This panel closes the near end of a floor machine's sheet-aluminium housing, between a hinged lid and the end wall.

Datum: housing centre at floor level; x to the right as seen from the near end, y toward that end, z up.

- Outer face: falls evenly from z = 521 at y = 247 to z = 478 at y = 518, between side walls at x = ±210.
- Seats: flanges 26 mm wide on the side walls and a 20 mm lip on the end wall, parallel to that face.
- Lid: ends at y = 245. Its top is level at z = 521 up to x = 95, then slopes down to z = 457 at x = 210.
- Bow: a rib under the lid's end, from y = 228 to 255, follows the lid 5.4 mm below its outer face. It carries the lid's gasket, 5 mm foam from y = 239 to 249.
- Left wall: its top edge is level with the bow up to y = 269, then follows the panel.
- Right wall: its top edge drops from the panel's height at y = 320 to the lid's height at y = 249.
- No gap for rain along the lid or over the dropped edge.
- Load: a hand or tool rested on it.
- 200 a year, painted.

Most of the panel is one plane sloping at 9 degrees. The difficulty is the right corner, where lid and wall both drop 64 mm below that plane. A separate filler piece would add a seam just where water runs, so I fold the corner from the same sheet.

A triangular facet joins three points: the lid's ridge at x = 95, the wall's shoulder at y = 320, and the low corner at z = 457. It meets the main plane in a single bend of about 50 degrees, some 137 mm long, which a press brake makes in one stroke.

The sheet is 1.9 mm 5052-H32, which bends at an inside radius of one thickness without cracking. The flanges carry it along three sides. The fourth edge stops 2 mm short of the lid and lies on the outer rim of the bow's foam, which closes that gap. A hand rested there meets the bow within 4 mm, so the panel needs no ribs of its own. There are no holes: it is bonded to the flanges with sealant, which also closes the joint. The foam reaches only 1 mm under the facet, so a bead behind it must join panel and bow too. Sealant must also fill the 1 mm or so over the right wall's dropped edge, which has no flange, and the notches, up to 5 mm long, that the bend leaves at its ends. The foam also starts 15 mm in from the left wall, whose level edge leaves a wedge under the panel, 22 mm long and up to 3.5 mm high; sealant must fill that corner as well.

CAD program (build123d, mm):

```python
"""Near top panel. Sloping panel over a rotor; a facet leads from its right shoulder down to the lid's bevel.
Here y points away from the near end, so the brief's y values are negative."""

from math import atan2, degrees, radians, tan
from build123d import *

SKIN_T = 1.9
HOOD_X = 210
HOOD_Y = 533
BEVEL = 15
EAVE_Z, ROOF_Z, ROOF_Y, SHOULDER_Y = 478, 521, 247, 320
LID_RIDGE = 95
LID_KNEE_Z = 457
ANTENNA_AT = (-128, 277)


def roof_z(y):
    """Height of the top panels' outer face."""
    return ROOF_Z - (ROOF_Z - EAVE_Z) * (abs(y) - ROOF_Y) / (HOOD_Y - BEVEL - ROOF_Y)


ROOF_SLOPE = atan2(ROOF_Z - EAVE_Z, HOOD_Y - BEVEL - ROOF_Y)


def on_roof(x, y, under=0):
    """The place on a top panel, square to it."""
    return Pos(x, y, roof_z(y)) * Rot(-degrees(ROOF_SLOPE) * y / abs(y), 0, 0) * Pos(0, 0, -under)


def folded(panels, bends, t, r):
    """A piece of sheet t thick. Panels: its flat faces on one side, anticlockwise as seen from there; bends: pairs of panels that meet, inside radius r."""
    panels = [[Vector(p) for p in panel] for panel in panels]
    normals = [sum((a.cross(b) for a, b in zip(p, p[1:] + p[:1])), Vector()).normalized() for p in panels]
    flats, lines = list(panels), []
    for i, j in bends:
        along = normals[i].cross(normals[j]).normalized()
        root = min(panels[j], key=lambda p: abs((p - panels[i][0]).dot(normals[i])))
        convex = sum((p - root).dot(normals[i]) for p in panels[j]) < 0
        angle = normals[i].get_angle(normals[j])
        setback = (r + t * convex) * tan(radians(angle / 2))
        inward = {i: normals[i].cross(along) * (1 if convex else -1), j: normals[j].cross(along) * (-1 if convex else 1)}
        for k, way in inward.items():
            reach = [(p, (p - root).dot(way) - setback) for p in flats[k]]
            flats[k] = []
            for (a, da), (b, db) in zip(reach, reach[1:] + reach[:1]):
                flats[k] += [a] * (da >= 0) + ([a + (b - a) * (da / (da - db))] if da * db < 0 else [])
        lines.append((i, root, along, inward, setback, convex, angle))
    solids = [Solid.extrude(Face(Wire.make_polygon(flat)), -t * n) for flat, n in zip(flats, normals)]
    for i, root, along, inward, setback, convex, angle in lines:
        spans = [[(p - root).dot(along) for p in flats[k] if abs((p - root).dot(way) - setback) < 1e-4] for k, way in inward.items()]
        a, b = (root + inward[i] * setback + along * s for s in (max(map(min, spans)), min(map(max, spans))))
        edge = Face(Wire.make_polygon([a, b, b - normals[i] * t, a - normals[i] * t]))
        solids.append(Solid.revolve(edge, angle, Axis(a + normals[i] * (-r - t if convex else r), along)))
    return solids[0].fuse(*solids[1:]).clean()


WALL_Y = HOOD_Y - BEVEL  # the side walls end against the bevels
end = -1
antenna = False

spot = lambda x, y: (x, end * y, roof_z(y))
ridge, shoulder = spot(LID_RIDGE, ROOF_Y), spot(HOOD_X, SHOULDER_Y)
top = [spot(-HOOD_X, WALL_Y + 1), spot(HOOD_X, WALL_Y + 1), shoulder, ridge, spot(-HOOD_X, ROOF_Y)]
facet = [ridge, shoulder, (HOOD_X, end * ROOF_Y, LID_KNEE_Z)]
with BuildPart() as panel:
    add(folded([top[::-end], facet[::-end]], [(0, 1)], SKIN_T, SKIN_T))
    if antenna:
        with Locations(on_roof(*ANTENNA_AT)):
            Hole(8.2, SKIN_T)

result = panel.part
```
